This is the housing round a quadcopter's camera, which tilts on a crosswise axis and flies in rain. Measured from the middle of that axis, 100 mm round end plates close it at 53.5 mm left and right, each with six screws on a 92 mm circle, one of them at the top; the lens looks forward through a 30 x 1.5 mm glass, held by a 58 x 50 mm front frame with screws on 40 x 38 mm, its inner face no nearer than 46 mm; and the camera on its tray slides in from one end. Behind it, a yoke beam leaves 65 mm of radius. A fixed finger, 8 mm wide and 1 mm thick, points rearward from the axis to 41 mm radius, about 5 mm inside the left end as seen from the front, and must stop the tilt at 33° up and 93° down. Output is 100 a year.

A round shell with a flat snout, inside bosses and stop lugs would need a complicated mould. At 100 a year I print it in PA12 and paint the outside.

The tube is 100 mm across with a 1.5 mm wall, open at both ends. A 70 x 56 mm snout brings a flat face 54 mm forward. Its corners lie at 61 mm radius, inside the yoke's 65.

The front wall is 3 mm thick, so the glass sinks 1.6 mm deep and rests on a ledge round a 26 mm opening. Four bosses behind take the frame's screws.

Six bosses at each end, 9 mm long, hold the end plates with tapping screws.

Two lugs, 3 mm thick, stand in from the wall to about 35 mm radius. The finger reaches 41 mm, so they meet over nearly 6 mm. Each is offset by half the finger and half its own thickness, so contact falls exactly at 33° and 93°.

Two 2.5 mm holes underneath drain condensation.

CAD program (CadQuery, mm):

```python
"""Drum. The origin is the middle of the tilt axis; the lens looks along -y, z is up, and left, seen from the front, is -x."""

import math
import cadquery as cq

GLUE = 0.1  # bond line
PILOT = 1.8  # for 2.2 mm tapping screws
PITCH_ENDS = (-33, 93)
FINGER_W = 8
LUG = (8, 14, 3)
DRUM_D, DRUM_W, DRUM_WALL, END_T = 100, 110, 1.5, 1.5
DRUM_SCREW_R, DRUM_SCREWS, DRUM_BOSS = 46, 6, (6, 9)
DRAIN_D = 2.5
DRAIN_X = 40
SNOUT = (70, 56, 9)
SNOUT_Y = 54
BEZEL_SCREWS = (40, 38)
LENS_D = 25
WINDOW_D, WINDOW_T = 30, 1.5


def polar(radius, angle):
    return radius * math.cos(math.radians(angle)), radius * math.sin(math.radians(angle))


def corners(x, y):
    return [(i * x, j * y) for i in (-1, 1) for j in (-1, 1)]


END_SCREWS = [polar(DRUM_SCREW_R, (k + 0.5) * 360 / DRUM_SCREWS) for k in range(DRUM_SCREWS)]
BEZEL_HOLES = corners(BEZEL_SCREWS[0] / 2, BEZEL_SCREWS[1] / 2)


def front(depth=0):
    """A workplane parallel to the snout's face, that deep behind it."""
    return cq.Workplane("XZ", origin=(0, depth - SNOUT_Y, 0))


half, r = DRUM_W / 2 - END_T, DRUM_D / 2

snout = (
    front()
    .rect(SNOUT[0], SNOUT[1])
    .extrude(-r / 2)
    .edges("|Y")
    .fillet(SNOUT[2])
    .faces("<Y")
    .edges()
    .fillet(1.5)
)
cavity = (
    front(3)
    .rect(SNOUT[0] - 2 * DRUM_WALL, SNOUT[1] - 2 * DRUM_WALL)
    .extrude(-(5 + r / 2))
    .edges("|Y")
    .fillet(SNOUT[2] - DRUM_WALL)
    .cut(front(3).pushPoints(BEZEL_HOLES).circle(DRUM_BOSS[0] / 2).extrude(-5))
)

drum = (
    cq.Workplane("YZ")
    .circle(r)
    .extrude(half, both=True)
    .union(snout)
    .cut(cq.Workplane("YZ").circle(r - DRUM_WALL).extrude(half, both=True))
    .cut(cavity)
    .cut(front().circle(WINDOW_D / 2 + 0.3).extrude(-(WINDOW_T + GLUE)))
    .cut(front().circle(LENS_D / 2 + 0.5).extrude(-8))
    .cut(front().pushPoints(BEZEL_HOLES).circle(PILOT / 2).extrude(-8))
)

for end in PITCH_ENDS:
    lug = (
        cq.Workplane("XY")
        .box(*LUG, centered=(False, True, True))
        .translate((-half, r - DRUM_WALL / 2 - LUG[1] / 2, -math.copysign((FINGER_W + LUG[2]) / 2, end)))
        .rotate((0, 0, 0), (1, 0, 0), -end)
    )
    drum = drum.union(lug)

drum = drum.cut(
    cq.Workplane("XY", origin=(0, 0, -r))
    .pushPoints([(-DRAIN_X, 0), (DRAIN_X, 0)])
    .circle(DRAIN_D / 2)
    .extrude(2 * DRUM_WALL, both=True)
)

for i in (-1, 1):
    screws = cq.Workplane("YZ", origin=(i * half, 0, 0)).pushPoints(END_SCREWS)
    drum = drum.union(screws.circle(DRUM_BOSS[0] / 2 + 0.2).extrude(-i * DRUM_BOSS[1]))
    screws = cq.Workplane("YZ", origin=(i * half, 0, 0)).pushPoints(END_SCREWS)
    drum = drum.cut(screws.circle(PILOT / 2).extrude(-i * DRUM_BOSS[1]))

result = drum
```
